Three of these are needed, each joining a brushless motor to a tricopter's frame, which offers a flat seat 15 to 17 mm wide with two M3 screws from behind, 22 mm apart and reaching at least 5 mm past the seat. Below its 10.4 mm shoulder the motor has a neck of 7.97 mm diameter and 7.5 length, with a flat centred 3.5 down, and its shaft ends 9 below the shoulder; the spinning can, 28 across, begins 2 above it, and three 1.8 mm leads must come out underneath. The rotor pulls away from the seat with 8.5 N, twists with 0.14 N m, and in a tumble is pushed toward the seat with 50 N.

The shaft's end sets the height: a foot 10 mm tall keeps it 1 mm off the frame. I turn the foot from aluminium 6061-T6 bar, which also carries heat away from the motor, and ream the bore to 8 for the neck.

A 15 mm collar leaves a 3.5 mm wall, enough for seven turns of the M3 set screw that bears on the neck's flat, 6.5 above the seat. The motor's shoulder rests on the collar's top, so a tumble doesn't load that screw. The flange is 28 across and only 4 thick. That gives the two foot screws eight turns of thread and leaves 8 mm under the can for the leads. The twist puts only 0.14 / 0.022 = 6.4 N across each foot screw.

The model, in build123d:

```python
"""Motor foot."""

from build123d import *

UP = (Align.CENTER, Align.CENTER, Align.MIN)
SIDES = (-1, 1)
FOOT_D = 28
FOOT_T = 4
FOOT_HOLES = 22
COLLAR_D = 15
FOOT_H = 10
FOOT_CHAMFER = 0.4
SET_SCREW_Z = 6.5
NECK_D = 8

with BuildPart() as foot:
    Cylinder(FOOT_D / 2, FOOT_T, align=UP)
    Cylinder(COLLAR_D / 2, FOOT_H, align=UP)
    Hole(NECK_D / 2)
    chamfer(foot.edges().group_by(Axis.Z)[-1], FOOT_CHAMFER)
    with Locations(*[(s * FOOT_HOLES / 2, 0) for s in SIDES]):
        Hole(3 / 2)  # tapped M3
    with Locations(Plane.XZ.shift_origin((0, 0, SET_SCREW_Z))):
        Cylinder(3 / 2, COLLAR_D, align=UP, mode=Mode.SUBTRACT)  # tapped M3 for the set screw

result = foot.part
```
